A position sensor sits in a 13 mm bore and has to be held up against its seat without being clamped hard. Take the sensor's axis as origin, +x away from the motor, and the flat face round the bore as zero height.

The sensor's back lies 1.2 mm inside that face. A rubber O-ring, 10 mm bore and 1.5 mm cord, goes between it and your part, and when squeezed to 1.2 mm pushes back with an estimated 70 N. Three terminals, each 1.2 mm wide across y and 0.4 mm thick, come out at x 2.5, y −2.5, 0 and 2.5; they carry wires and must stay free.

The face has two M2 threads, at x −7.4, y ±4.2. The room ends at x −10.4 (the motor), x 7.1 and y ±8.1. 3,000 a year, indoors of a closed case.

A flat plate is enough, so I laser-cut it from 6061 sheet and tumble the edges. There is no tool to pay for. The plate is 2 mm thick because that is a stock sheet: 1.9 mm would save 0.1 mm of height, but it is not a stock thickness and would be a seventh less stiff.

Round the sensor it is a ring 13.8 mm across, which covers the O-ring's 13 mm and catches the rim of the bore. The window is 9.4 mm: smaller than the O-ring's bore, so the rubber is backed all round, and 0.6 mm clear of the outermost terminal corners. Toward the motor the plate runs on at full width to x −9.9 and takes the two screws in 2.2 mm holes.

With both screws on one side, the ring hangs out from them. Its two arms beside the window are 2.2 mm wide. At 2 mm thickness, 70 N at the axis bends them by about 0.05 mm, a small part of the 0.3 mm squeeze. A 1 mm sheet would be eight times as soft and lose more than half of the squeeze.

CAD program (FreeCAD, mm):

```python
"""Sensor retainer. A ring that presses the potentiometer into its seat through the O-ring, and leaves its terminals free.

Here the sensor's axis is at x = 9.7. The plate's upper side, z = 2, lies against the face round the bore; z = 0 is its free side.
"""

import math

import FreeCAD as App
import Part
from FreeCAD import Vector

M2_CLEAR = 2.2
OUTPUT_X = 9.7
RETAINER_THICK, RETAINER_START, RETAINER_WIDTH, RETAINER_WINDOW, RETAINER_CORNER = 2, -0.2, 13.8, 9.4, 1.2  # 2 mm is a stock sheet
RETAINER_SCREWS = [(2.3, 4.2), (2.3, -4.2)]

r = RETAINER_WIDTH / 2
x0, x1 = RETAINER_START, RETAINER_START + RETAINER_CORNER
y1 = r - RETAINER_CORNER
mid = RETAINER_CORNER * math.sqrt(0.5)

outline = [
    Part.LineSegment(Vector(x1, -r, 0), Vector(OUTPUT_X, -r, 0)),
    Part.Arc(Vector(OUTPUT_X, -r, 0), Vector(OUTPUT_X + r, 0, 0), Vector(OUTPUT_X, r, 0)),
    Part.LineSegment(Vector(OUTPUT_X, r, 0), Vector(x1, r, 0)),
    Part.Arc(Vector(x1, r, 0), Vector(x1 - mid, y1 + mid, 0), Vector(x0, y1, 0)),
    Part.LineSegment(Vector(x0, y1, 0), Vector(x0, -y1, 0)),
    Part.Arc(Vector(x0, -y1, 0), Vector(x1 - mid, -y1 - mid, 0), Vector(x1, -r, 0)),
]
plate = Part.Face(Part.Wire([c.toShape() for c in outline])).extrude(Vector(0, 0, RETAINER_THICK))

plate = plate.cut(Part.makeCylinder(RETAINER_WINDOW / 2, RETAINER_THICK + 2, Vector(OUTPUT_X, 0, -1)))
for x, y in RETAINER_SCREWS:
    plate = plate.cut(Part.makeCylinder(M2_CLEAR / 2, RETAINER_THICK + 2, Vector(x, y, -1)))

result = plate
Part.show(result)
```
